The last gear of a hobby servo turns the horn, with 1.89 N m at stall. Take heights from the upper face of its lower bearing (4 x 9 x 2.5 mm); the upper one (6 x 10 x 3 mm) starts at 11.9. A 9-tooth pinion, module 0.6, shift 0.45, drives it at 10.8 mm centres and 2.9:1, with teeth from 3.8 to 9.2. Above those teeth, up to 11.2, the pinion carries a 14.9 mm wheel. The horn fits a 25-tooth, 5.9 mm spline from 16.7 to 19.9, with an M3 screw. Fixed stops at ±95° lie above 9.2, more than 5.2 mm from the axis. A sensor coupling grips the lower end, at -4, on a flat 0.8 mm from the axis and 1.4 mm long. The air is dry and the gears are greased; 50,000 are needed yearly.

One piece from spline to foot leaves no joint to slip under 1.89 N m. I turn it from free-cutting brass, then mill, hob and spline it.

The ratio and centres give 26 teeth with a shift of 0.1. The stall force is 1,890 / 8.02 = 236 N, on a 5.1 mm face. That loads brass teeth close to yield, so full torque is for short moves.

The pinion's wheel comes within 10.8 - 7.44 = 3.36 mm of the axis. Above the teeth the shaft is therefore 6.4 mm across, which clears it by 0.16 mm. Only a lug 4.3 mm wide is left standing there, on the side away from the mesh, to meet the stops. A 3 mm radius blends it into the shaft.

The journals are 5.99 and 3.99 mm, so they slide into the bearings, with 0.2 mm of end play. A 5.2 mm neck gives the spline tool room to run out; with the M3 hole inside, it sees 77 MPa in shear.

CAD program (CadQuery, mm):

```python
"""Output gear. The upper face of the lower bearing, where the brief's heights start, lies at z = 25.6."""

import math
import cadquery as cq

LEAD_IN = 0.3
PRESSURE_ANGLE = 20
MODULE, TEETH, SHIFT, THINNING = 0.6, 26, 0.1, 0.05
OUTPUT_FACE = 5.1
GEAR_BREAK = 0.1
DECK_TOP = 25.6
UPPER_BEARING_BORE, LOWER_BEARING_BORE = 6, 4  # MR106ZZ and 618/4
UPPER_BEARING_Z = 37.5
END_PLAY = 0.2
JOURNAL_PLAY = 0.01
UPPER_JOURNAL_D, LOWER_JOURNAL_D = UPPER_BEARING_BORE - JOURNAL_PLAY, LOWER_BEARING_BORE - JOURNAL_PLAY
SPLINE_TEETH, SPLINE_D, SPLINE_ROOT_D, SPLINE_LENGTH, SPLINE_LAND = 25, 5.9, 5.3, 3.2, 0.12
SPLINE_TIP, SPLINE_END_D, SPLINE_CHAMFER, NECK_D, NECK_LENGTH = 45.5, 5.1, 0.7, 5.2, 0.6
HORN_THREAD, HORN_TAP_DRILL, HORN_THREAD_DEPTH, HORN_HOLE_DEPTH, HORN_SINK_D = 3, 2.5, 5.5, 7.5, 3.8
DRILL_ANGLE = 140
OUTPUT_FOOT, OUTPUT_WHEEL_Z, UPPER_SHOULDER_D, LOWER_SHOULDER_D = 21.6, 29.3, 6.4, 5
FOOT_FLAT, FOOT_FLAT_LENGTH = 0.8, 1.4  # the flat for the sensor coupling, from the axis
LUG_WIDTH, LUG_TOP, LUG_ROOT_R = 4.3, 36.9, 3  # the stop lug stands on the three teeth that are farthest from the mesh

tip_r = MODULE * (TEETH / 2 + 1 + SHIFT)
root_r = MODULE * (TEETH / 2 - 1.25 + SHIFT)
base_r = MODULE * TEETH / 2 * math.cos(math.radians(PRESSURE_ANGLE))


def level(z):
    return cq.Workplane("XY", origin=(0, 0, z))


def polar(r, degrees):
    return (r * math.cos(math.radians(degrees)), r * math.sin(math.radians(degrees)))


def drill_point(d):
    return d / 2 / math.tan(math.radians(DRILL_ANGLE / 2))


def half_tooth(r):
    """Half the angle that an involute tooth takes up at radius r."""
    alpha, roll = math.radians(PRESSURE_ANGLE), math.acos(min(1, base_r / r))
    thickness = MODULE * (math.pi / 2 + 2 * SHIFT * math.tan(alpha)) - THINNING
    return math.degrees(thickness / (MODULE * TEETH) + math.tan(alpha) - alpha - math.tan(roll) + roll)


def gear_outline(sketch):
    """A spur gear with one tooth on +x."""
    radii = (base_r, 0.6 * base_r + 0.4 * tip_r, tip_r)
    pitch, foot = 360 / TEETH, half_tooth(base_r)
    outline = sketch.moveTo(*polar(root_r, -foot))
    for k in range(TEETH):
        turn = pitch * k
        left = [polar(r, turn + half_tooth(r)) for r in radii]
        right = [polar(r, turn - half_tooth(r)) for r in radii]
        outline = (
            outline.lineTo(*right[0])
            .threePointArc(right[1], right[2])
            .threePointArc(polar(tip_r, turn), left[2])
            .threePointArc(left[1], left[0])
            .lineTo(*polar(root_r, turn + foot))
            .threePointArc(polar(root_r, turn + pitch / 2), polar(root_r, turn + pitch - foot))
        )
    return outline.close()


def spline_corners():
    pitch, land = 360 / SPLINE_TEETH, math.degrees(SPLINE_LAND / SPLINE_D)
    tooth = [(SPLINE_ROOT_D / 2, land - pitch / 2), (SPLINE_D / 2, -land), (SPLINE_D / 2, land), (SPLINE_ROOT_D / 2, pitch / 2 - land)]
    return [polar(r, a + pitch * k) for k in range(SPLINE_TEETH) for r, a in tooth]


def output_profile():
    """The turned blank of the output gear, as (radius, z) from the spline's tip down to its foot."""
    neck, shoulder = SPLINE_TIP - SPLINE_LENGTH, UPPER_BEARING_Z - END_PLAY
    spline, upper, lower, wheel = SPLINE_D / 2, UPPER_JOURNAL_D / 2, LOWER_JOURNAL_D / 2, tip_r
    return [(SPLINE_END_D / 2, SPLINE_TIP), (spline, SPLINE_TIP - SPLINE_CHAMFER), (spline, neck + spline - NECK_D / 2),
            (NECK_D / 2, neck), (NECK_D / 2, neck - NECK_LENGTH), (upper - GEAR_BREAK, neck - NECK_LENGTH),
            (upper, neck - NECK_LENGTH - LEAD_IN), (upper, shoulder), (UPPER_SHOULDER_D / 2, shoulder),
            (UPPER_SHOULDER_D / 2, LUG_TOP), (wheel - GEAR_BREAK, LUG_TOP), (wheel, LUG_TOP - GEAR_BREAK),
            (wheel, OUTPUT_WHEEL_Z + GEAR_BREAK), (wheel - GEAR_BREAK, OUTPUT_WHEEL_Z), (LOWER_SHOULDER_D / 2, OUTPUT_WHEEL_Z),
            (LOWER_SHOULDER_D / 2, DECK_TOP), (lower, DECK_TOP), (lower, OUTPUT_FOOT + LEAD_IN), (lower - LEAD_IN, OUTPUT_FOOT)]


wheel_top, outside = OUTPUT_WHEEL_Z + OUTPUT_FACE, tip_r + 1
gear = (
    cq.Workplane("XZ")
    .polyline([(0, SPLINE_TIP), *output_profile(), (0, OUTPUT_FOOT)])
    .close()
    .revolve(360, (0, 0, 0), (0, 1, 0))
)

# Stop lug, milled from the top of the wheel
lug_height = LUG_TOP - wheel_top
lug = (
    level(wheel_top)
    .circle(UPPER_SHOULDER_D / 2)
    .extrude(lug_height)
    .union(level(wheel_top).box(2 * outside, LUG_WIDTH, lug_height, centered=(False, True, False)))
    .edges("|Z")
    .edges("<X")
    .fillet(LUG_ROOT_R)
)
gear = gear.cut(level(wheel_top).circle(outside).extrude(lug_height).cut(lug))

tooth_gaps = gear_outline(level(OUTPUT_WHEEL_Z).circle(outside)).extrude(LUG_TOP - OUTPUT_WHEEL_Z)
spline_gaps = level(SPLINE_TIP).circle(SPLINE_D).polyline(spline_corners()).close().extrude(-SPLINE_LENGTH)
gear = gear.cut(tooth_gaps).cut(spline_gaps)

gear = (
    gear.faces(">Z")
    .workplane(origin=(0, 0, SPLINE_TIP))
    .cskHole(HORN_THREAD, HORN_SINK_D, 90, depth=HORN_THREAD_DEPTH)
    .faces(">Z")
    .workplane(origin=(0, 0, SPLINE_TIP))
    .hole(HORN_TAP_DRILL, HORN_HOLE_DEPTH)
)
hole_point = cq.Solid.makeCone(
    HORN_TAP_DRILL / 2, 0, drill_point(HORN_TAP_DRILL),
    pnt=cq.Vector(0, 0, SPLINE_TIP - HORN_HOLE_DEPTH), dir=cq.Vector(0, 0, -1),
)
gear = gear.cut(cq.Workplane(obj=hole_point))

foot_flat = cq.Workplane("XY", origin=(0, FOOT_FLAT, OUTPUT_FOOT)).box(
    LOWER_BEARING_BORE, LOWER_BEARING_BORE, FOOT_FLAT_LENGTH, centered=(True, False, False)
)
result = gear.cut(foot_flat)
```
